We need a pillar that holds a robot's load plate 216.7 mm above its floor plate. There are four in each robot, 800 a year.

An M6 screw enters each end on the axis, 15 mm deep from below and 14 mm from above. On two of them, one side takes M5 screws at 82 and 148 mm above the lower end, which hold a 1.5 mm sheet and reach 8.5 mm in. On the other two, the lower place takes a spring anchor with an 8 mm M5 stud, pulling 30 N sideways. One design should serve all four places.

Six pillars share 1,000 N; allow 500 N on one. On a 12-degree ramp each also sees about 35 N sideways at the top. Indoor, dry.

Load hardly matters here: 500 N on the section left beside a cross hole, 20 x 15 mm, is 1.7 MPa. What sets the size is the threads and the flat faces.

I use 20 mm square 6061-T6 bar, sawn and milled to length. Square bar gives the sheet and the spring anchor a flat seat without further milling, and leaves 7 mm of metal round the M6 threads. Those are 18 mm deep, more than either screw's reach, with drill run-out below.

The two M5 holes at 82 and 148 mm go right through, so a post can face either way and all four are the same piece. Sideways, 35 N at 216.7 mm and the spring's 30 N at 82 mm give 10,000 N mm even if the top were free; on 1,333 mm³ that is about 7.5 MPa.

The model, in CadQuery:

```python
"""Post. Its cross holes take the sheet's screws or a spring anchor."""

import cadquery as cq

BODY_H = 232
CLEARANCE = 37
DECK_T = 4.3
DECK_Z = CLEARANCE + BODY_H
BASE_T = 5
BASE_TOP = CLEARANCE + BASE_T
LOAD_T = 6
LOAD_Z = DECK_Z - DECK_T - LOAD_T
POST, POST_H = 20, LOAD_Z - BASE_TOP
POST_HOLES_Z, POST_THREAD = (124, 190), 18
PITCH = {3: 0.5, 4: 0.7, 5: 0.8, 6: 1}


def turned(*points):
    """A solid of revolution about z from (diameter, z) points."""
    profile = [(d / 2, z) for d, z in points]
    return cq.Workplane("XZ").polyline(profile).close().revolve(360, (0, 0), (0, 1))


def blind_thread(d, depth):
    """A tapped hole from z = 0 downward, drilled three pitches deeper."""
    core, bottom = d - PITCH[d], depth + 3 * PITCH[d]
    return turned((0, 0), (d, 0), (d, -depth), (core, -depth), (core, -bottom), (0, -bottom - 0.3 * core))


def pillar(height):
    thread = blind_thread(6, POST_THREAD)
    return (
        cq.Workplane("XY")
        .box(POST, POST, height, centered=(True, True, False))
        .cut(thread.translate((0, 0, height)))
        .cut(thread.rotate((0, 0, 0), (1, 0, 0), 180))
    )


cross_holes = (
    cq.Workplane("XZ")
    .pushPoints([(0, z - BASE_TOP) for z in POST_HOLES_Z])
    .circle(5 / 2)
    .extrude(POST, both=True)
)

result = pillar(POST_H).cut(cross_holes)
```
